The rear bearing of a motor shaft must slide lengthwise as the motor warms, yet not rattle or creep round. This piece is its seat, fixed for good in an aluminium die-cast bracket.

Requirements, measured from the closed end of the seat:
- a wave spring fills the first 2.5 mm;
- the bearing's outer ring, 62 mm diameter and 16 wide, follows, and enters from the open end;
- an O-ring with 1.5 mm cord is to grip the middle of the ring;
- the radial load is 1,090 N;
- the bearing runs at about 105 °C;
- the bracket's hub has room for 75 mm diameter and 24 mm length;
- the seat must run true to the bracket's spigot;
- 6,000 are needed a year.

Aluminium would be the wrong seat here. From 20 to 105 °C a 62 mm aluminium bore opens about 0.05 mm more than the steel ring, and the bearing would hammer. A steel liner grows with the ring, so I use S235, turned from tube.

It is 69 mm outside and 20.5 long. The outside is knurled, and the bracket is cast round it, so the shrinking aluminium grips it. The 62.01 mm bore is cut after casting, in the same chucking as the spigot, which makes the two true to each other. That hundredth lets the ring slide.

A groove 2 mm wide and 1.2 deep lies at the middle of the bearing. It squeezes the O-ring's cord by about 0.3 mm, enough to resist creep, and leaves 2.3 mm of steel behind it. A lead-in at the open end guides the ring.

The part in build123d (millimetres):

```python
"""Rear liner. Knurled outside, where the casting shrinks on to it.

z = 0 is the bracket's face at the root of its spigot. The liner's open end is at z = 12; at z = 32.5 the bracket's floor closes the seat.
"""

from build123d import *

REAR_AT = 215
LEAD_IN = 0.5
GLAND_W = 2
REAR_BEARING = (30, 62, 16)  # 6206
REAR_BEARING_AT = 229
REAR_SEAT, REAR_LINER_D = REAR_BEARING[1] + 0.01, 69  # the outer ring floats in the liner, where an O-ring keeps it from creeping
CREEP_GROOVE_DEEP = 1.2
WAVE_ROOM = 2.5
REAR_HUB_Z = REAR_BEARING_AT - 2 - REAR_AT
REAR_FLOOR_Z = REAR_BEARING_AT + REAR_BEARING[2] + WAVE_ROOM - REAR_AT
REAR_BORE = 28  # here only the inside of the ring that cuts the O-ring's groove; it lies well within the liner's bore


def outline(points, plane=Plane.XY):
    """A face through the points; a third number rounds that corner."""
    with BuildSketch(plane) as sketch:
        Polygon(*[p[:2] for p in points], align=None)
        for p in points:
            if len(p) > 2:
                fillet(sketch.vertices().sort_by_distance((*p[:2], 0))[0], p[2])
    face = sketch.sketch.face()
    return face if face.normal_at().dot(plane.z_dir) > 0 else -face


def section(points):
    """Half a section through the axis, as (radius, z)."""
    return outline(points, Plane.XZ)


def annulus(outer, inner, z=0):
    with BuildSketch(Plane.XY.offset(z)) as sketch:
        Circle(outer / 2)
        Circle(inner / 2, mode=Mode.SUBTRACT)
    return sketch.sketch


CREEP_Z = REAR_BEARING_AT + REAR_BEARING[2] / 2 - REAR_AT


def rear_liner_profile():
    r, outer, c = REAR_SEAT / 2, REAR_LINER_D / 2, LEAD_IN
    return [(r + c, REAR_HUB_Z), (outer, REAR_HUB_Z), (outer, REAR_FLOOR_Z), (r, REAR_FLOOR_Z), (r, REAR_HUB_Z + 2 * c)]


with BuildPart() as part:
    revolve(section(rear_liner_profile()), Axis.Z)
    extrude(annulus(REAR_SEAT + 2 * CREEP_GROOVE_DEEP, REAR_BORE, CREEP_Z), GLAND_W / 2, both=True, mode=Mode.SUBTRACT)

result = part.part
```
